Design the hollow output shaft of a cart's gear reducer, 80 a year. It slides on a 40 mm axle stub, turned to 39.93 mm, with a key 12 mm wide that stands 3 mm proud. From the gearbox's outer face as datum, the stub's shoulder is at −2 mm and its end at 118 mm; an end washer pulls the sleeve against the shoulder. Ball bearings with 55 mm bores sit at 13 to 26 and 96 to 109 mm. Seals for a 55 mm shaft run at 1 to 9 and 110 to 118 mm and are pushed on from outside. A gear of 60 mm bore, with a 12 x 8 x 28 key, sits at 59 to 91 mm. Torque peaks at 595 N m, in both directions.

The sleeve is 122 mm long, from −2 to 120 mm, so it stands 2 mm past the stub and the washer clamps it rather than the stub. It is turned from C45, tempered, and ground in bore and seats.

Both ends are 55 mm and serve bearing and seal alike. Each has a 20 degree lead-in, down to 51.3 mm, so that the seal's lip passes unhurt. A 66 mm collar locates the gear.

The gear is pressed on with 0.05 mm. That gives about 45 MPa, which holds some 900 N m by friction, so the small key is a safeguard. It also closes the 40 mm bore under the gear by 0.03 mm, which leaves 0.04 mm of play on the stub.

The axle's keyway runs through the whole bore and leaves 3.4 mm of wall at its corners, under the bearings. The gear's key seat lies on the opposite side. Above the keyway only 1.7 mm would remain between them.

CAD program (build123d, mm):

```python
"""Output sleeve."""

import math
from build123d import *

BEARING_FIT = 0.01
SLEEVE_PRESS = 0.05
SEAL_LEAD, SEAL_LEAD_ANGLE = {25: 22.5, 50: 46.4, 55: 51.3}, 20  # DIN 3760: a shaft, and the small end of the lead-in that a lip passes over
STUB_D = 40
STUB_KEY = (12, 8, 90, 5)
RIM_Z = {"first": (60, 78), "second": (31, 53), "output": (59, 91)}
GEAR_HUB = {"first": (28, 46, 55, 78), "second": (32, 54, 31, 57), "output": (60, 90, 59, 91)}  # bore, outside, from, to
GEAR_KEY = {"first": (8, 7, 20, 4), "second": (10, 8, 22, 5), "output": (12, 8, 28, 5)}  # a small key in the thin sleeve, whose press fit carries 900 N m
FLOOR_Z = 26
SPLIT_Z = 96
LID_Z = 118
B61911 = (55, 80, 13)
OUTPUT_SEAL = (55, 72, 8)
SLEEVE_OUT = 2
SLEEVE_COLLAR = (66, 6)


def stepped(start, steps, edge=0.5, inside=False):
    """The (r, z) outline of a shaft or a bore from its steps (diameter, end), every outside corner chamfered."""
    way, points = (1 if inside else -1), []
    for k, (d, end) in enumerate(steps):
        r = d / 2
        drop = [way * (steps[j][0] - d) / 2 if 0 <= j < len(steps) else 2 * edge for j in (k - 1, k + 1)]
        first, last = (min(edge, max(v, 0)) if v > 0.2 else 0 for v in drop)
        points += [(r + way * first, start), (r, start + first), (r, end - last), (r + way * last, end)]
        start = end
    return [p for p, q in zip(points, [None, *points]) if q is None or math.dist(p, q) > 1e-6]


def seal_lead(outline, d, end):
    """A shaft's outline with a lip seal's lead-in in place of the chamfer between its diameter d and its face at z = end."""
    k = next(k for k, (r, z) in enumerate(outline) if z == end and d / 2 - 1.1 < r < d / 2)
    way = 1 if k + 1 < len(outline) and outline[k + 1][1] > end else -1
    r, small, points = outline[k + way][0], SEAL_LEAD[d] / 2, list(outline)
    points[k], points[k + way] = (small, end), (r, end + way * (r - small) / math.tan(math.radians(SEAL_LEAD_ANGLE)))
    return points


def half_section(outside, inside=None):
    """The face between two (r, z) outlines that run the same way, to be revolved about z."""
    inside = inside or [(0, outside[0][1]), (0, outside[-1][1])]
    with BuildSketch(Plane.XZ) as section:
        with BuildLine():
            Polyline(*outside, *inside[::-1], close=True)
        make_face()
    return section.sketch


def key_slot(key, d, z, side=1):
    """The seat of a parallel key in a shaft along z, on its +x or -x side."""
    width, _, length, depth = key
    with BuildSketch(Plane((side * (d / 2 - depth), 0, z), x_dir=(0, 0, 1), z_dir=(side, 0, 0))) as slot:
        SlotOverall(length, width)
    return slot.sketch


def keyway_to(key, d):
    return d / 2 + key[1] - key[3] + 0.3


def keyway(key, d, start):
    """The section of a hub's keyway, toward +x."""
    with BuildSketch(Plane.XY.offset(start)) as way:  # keyways and key seats have corners of R0.25, drawn sharp
        Rectangle(keyway_to(key, d), key[0], align=(Align.MIN, Align.CENTER))
    return way.sketch


def key_z(stage):
    return sum(GEAR_HUB[stage][2:]) / 2


SLEEVE_JOURNAL, SLEEVE_SEAT = B61911[0] + BEARING_FIT, GEAR_HUB["output"][0]
SLEEVE_OUTSIDE = stepped(-SLEEVE_OUT, [(SLEEVE_JOURNAL, FLOOR_Z), (SLEEVE_SEAT, RIM_Z["output"][0] - SLEEVE_COLLAR[1]), (SLEEVE_COLLAR[0], RIM_Z["output"][0]),
                                       (SLEEVE_SEAT + SLEEVE_PRESS, SPLIT_Z), (SLEEVE_JOURNAL, LID_Z + SLEEVE_OUT)], 1)
SLEEVE_OUTSIDE = seal_lead(seal_lead(SLEEVE_OUTSIDE, OUTPUT_SEAL[0], -SLEEVE_OUT), OUTPUT_SEAL[0], LID_Z + SLEEVE_OUT)
SLEEVE_INSIDE = stepped(-SLEEVE_OUT, [(STUB_D, LID_Z + SLEEVE_OUT)], 1, inside=True)

with BuildPart() as sleeve:
    revolve(half_section(SLEEVE_OUTSIDE, SLEEVE_INSIDE), Axis.Z)
    extrude(keyway(STUB_KEY, STUB_D, -SLEEVE_OUT), LID_Z + 2 * SLEEVE_OUT, mode=Mode.SUBTRACT)
    extrude(key_slot(GEAR_KEY["output"], SLEEVE_SEAT, key_z("output"), -1), GEAR_KEY["output"][1], mode=Mode.SUBTRACT)

result = sleeve.part
```
